The angle sensors of a rotary actuator lie in a well in its underside. This part closes the well round a turning hub and keeps dirt away from the sensors for years, without wear. Heights count up from the actuator's underside, below which nothing may stand.

- Well: 174 diameter. A fixed ring with its face at 3.5 offers four M3 threads on a 163 circle, first at 45°.
- Turning hub: 102 diameter from 0.5 to 9; above it a turning spacer of 113 from 9 to 14, then a rotor of 120. Spacer and rotor may sit up to 0.6 lower.
- Fixed circuit board: bore 122, underside at 7.8; its solder pins reach down to 6.2, and a socket at its edge to 4.9. Board, pins and socket may also sit up to 0.6 lower.
- The cover can't stand out of the well to be gripped, and service must get it out without prising.
- IP20, indoors; 1,500 a year.

A rubbing seal would wear, so the cover makes a labyrinth with the parts that turn anyway. It is turned from 6061-T6 hollow bar.

The plate is 173.6 across and 3 thick, from 0.5 to 3.5, which leaves 2.7 under the solder pins and 1.4 under the socket, or 2.1 and 0.8 when the board sits at its lowest. From it a boss of 119 rises to 12.5, inside the board's bore. Its lower bore is 103, 0.5 off the hub. At 7.5 it opens to 114, so it also surrounds the spacer by 0.5. Dirt has to go up, outward and up again.

Under the spacer 1.5 is open, and 0.9 remains when the rotor sits at its lowest. The boss's top also keeps 1.5 from the rotor.

Four countersunk M3 screws lie flush. Two M4 threads on the same circle take screws to pull the cover out by.

The part in FreeCAD (millimetres):

```python
"""Bottom cover. Z = 0 is its own underside, which lies 0.5 above the actuator's."""

import FreeCAD as App
import Part
from FreeCAD import Vector
from math import cos, radians, sin

FREE = 0.4  # play where a piece is located by something else
CLEARANCE = {2.5: 2.9, 3: 3.4, 4: 4.5, 5: 5.5, 8: 9}
COUNTERSINK = {3: 6.9}
WELL_D = 174
COVER_SCREWS = (4, 163, 45, 3)
PULLER_HOLES = (2, 163, 0, 4)  # screws in these lift the cover out of the well
SHEET_T = 0.5
RESOLVER_SHEETS = 8
FINE_Z = 14
SPACER_T = 5
ROTOR_SPACER_D = 113
RESOLVER_H = RESOLVER_SHEETS * SHEET_T
COARSE_Z = FINE_Z + RESOLVER_H + SPACER_T
SPACER_Z = (FINE_Z - SPACER_T, COARSE_Z - SPACER_T)
COVER_Z, COVER_T = 0.5, 3
HUB_END_D = 102
HUB_STEP = SPACER_Z[0] - COVER_Z
MAZE_GAP, MAZE_D, MAZE_H = 0.5, 119, 12  # the cover's boss reaches up round the lower rotor spacer: a labyrinth that doesn't rub
MAZE_END_GAP = 1.5  # under that spacer, which stands lower when the rotor stacks are high
COVER_RIM = [((WELL_D - FREE) / 2, 0, "C0.3"), ((WELL_D - FREE) / 2, COVER_T, "C0.3")]
COVER_BOSS = [(MAZE_D / 2, COVER_T, "R1"), (MAZE_D / 2, MAZE_H, "C0.3")]
COVER_MAZE = [
    (ROTOR_SPACER_D / 2 + MAZE_GAP, MAZE_H, "C0.5"), (ROTOR_SPACER_D / 2 + MAZE_GAP, HUB_STEP - MAZE_END_GAP),
    (HUB_END_D / 2 + MAZE_GAP, HUB_STEP - MAZE_END_GAP, "C0.5"), (HUB_END_D / 2 + MAZE_GAP, 0, "C0.3"),
]


def half_section(corners):
    """A closed face in XZ through the square corners, each with its chamfer or radius."""
    points = [Vector(corner[0], 0, corner[1]) for corner in corners]
    edges = []
    ends = []  # where the outline enters and leaves each corner
    for k, (x, z, *edge) in enumerate(corners):
        corner = points[k]
        if not edge:
            ends.append((corner, corner))
            continue
        size = float(edge[0][1:])
        start = corner + (points[k - 1] - corner).normalize() * size
        end = corner + (points[(k + 1) % len(points)] - corner).normalize() * size
        if edge[0][0] == "C":
            edges.append(Part.LineSegment(start, end).toShape())
        else:
            centre = start + end - corner
            middle = centre + (corner - centre).normalize() * size
            edges.append(Part.Arc(start, middle, end).toShape())
        ends.append((start, end))
    for k in range(len(ends)):
        edges.append(Part.LineSegment(ends[k - 1][1], ends[k][0]).toShape())
    return Part.Face(Part.Wire(Part.sortEdges(edges)[0]))


def polar(radius, angle):
    return radius * cos(radians(angle)), radius * sin(radians(angle))


def spots(circle):
    count, diameter, first, _ = circle
    return [polar(diameter / 2, first + 360 * k / count) for k in range(count)]


cover = half_section(COVER_RIM + COVER_BOSS + COVER_MAZE).revolve(Vector(0, 0, 0), Vector(0, 0, 1), 360)

holes = []
for x, y in spots(COVER_SCREWS):
    # 90 degree countersink, open on the underside
    holes.append(Part.makeCone(COUNTERSINK[3] / 2, 0, COUNTERSINK[3] / 2, Vector(x, y, 0)))
    holes.append(Part.makeCylinder(CLEARANCE[3] / 2, COVER_T + 2, Vector(x, y, -1)))
for x, y in spots(PULLER_HOLES):
    holes.append(Part.makeCylinder(PULLER_HOLES[3] / 2, COVER_T + 2, Vector(x, y, -1)))

result = cover.cut(holes)
Part.show(result)
```
